A small pump that feeds oil to machine slideways has two spur gears in a close-fitting chamber. This part is the driven gear.

1. The driving gear has 18 teeth of module 0.8 and 20 degrees pressure angle, each 1.20 mm thick on the pitch circle. The axes are 14.4 mm apart.
2. It turns freely at 1,350 rpm on a fixed, hardened 6 mm pin, tolerance m6.
3. Its chamber is 15.92 mm in diameter and 3.04 mm deep, between flat cast iron faces. Total end play is 0.02 to 0.06 mm.
4. It carries oil round the chamber wall against up to 25 bar, with little leakage, and must never touch that wall.
5. The oil is mineral, grade 46 to 68, at 10 to 40 C. Nothing else lubricates the gear.
6. We need 4,000 a year.

The centre distance fixes the tooth count: 2 x 14.4 / 0.8 - 18 = 18 teeth. Full-height teeth would measure 16.0 mm over the tips and not enter the 15.92 mm chamber, so the tips are ground to 15.8 mm, which leaves 0.06 mm a side.

A bore of 6.04 mm has about 0.03 mm of play on the pin. The gear can then shift by less than 0.02 mm and stays off the wall. The width of 3.00 mm gives 0.04 mm end play; twice that gap would leak about eight times as much over the faces.

At 25 bar the oil pushes the gear sideways with 2.5 MPa x 15.8 x 3 = 119 N, or 119 / (6 x 3) = 6.6 MPa on the pin. Flanks and bore slide with only pumped oil between, so I hob the gear from 16MnCr5, case-harden it and grind it. Teeth 1.20 mm thick leave about 0.1 mm of backlash, so they do not wedge when play brings the gears closer.

CAD program (CadQuery, mm):

```python
"""Idler gear."""

import math
import cadquery as cq

SHAFT_D = 6
MODULE = 0.8
TEETH = 18
GEAR_W = 3
BACKLASH = 0.06
CENTRES = MODULE * TEETH
GEAR_D = MODULE * (TEETH + 2) - 0.2  # the tips are ground after hardening
IDLER_PLAY = 0.04


def toward(angle, length):
    return (length * math.cos(math.radians(angle)), length * math.sin(math.radians(angle)))


bore = SHAFT_D + IDLER_PLAY

pitch, tip = CENTRES / 2, GEAR_D / 2
base, root = pitch * math.cos(math.radians(20)), pitch - 1.25 * MODULE


def half_tooth(r):
    involute = lambda a: math.tan(a) - a
    return math.degrees((math.pi * MODULE / 2 - BACKLASH) / CENTRES + involute(math.radians(20)) - involute(math.acos(min(1, base / r))))


flank = [base + (tip - base) * k / 4 for k in range(5)]
wheel = cq.Workplane("XY").moveTo(*toward(-half_tooth(base), root))
for k in range(TEETH):
    a, b = 360 * k / TEETH, 360 * (k + 1) / TEETH
    wheel = (
        wheel.lineTo(*toward(a - half_tooth(base), base))
        .spline([toward(a - half_tooth(r), r) for r in flank[1:]], includeCurrent=True)
        .threePointArc(toward(a, tip), toward(a + half_tooth(tip), tip))
        .spline([toward(a + half_tooth(r), r) for r in reversed(flank[:-1])], includeCurrent=True)
        .lineTo(*toward(a + half_tooth(base), root))
        .threePointArc(toward((a + b) / 2, root), toward(b - half_tooth(base), root))
    )
wheel = wheel.close().moveTo(0, 0).circle(bore / 2).extrude(GEAR_W)

result = wheel
```
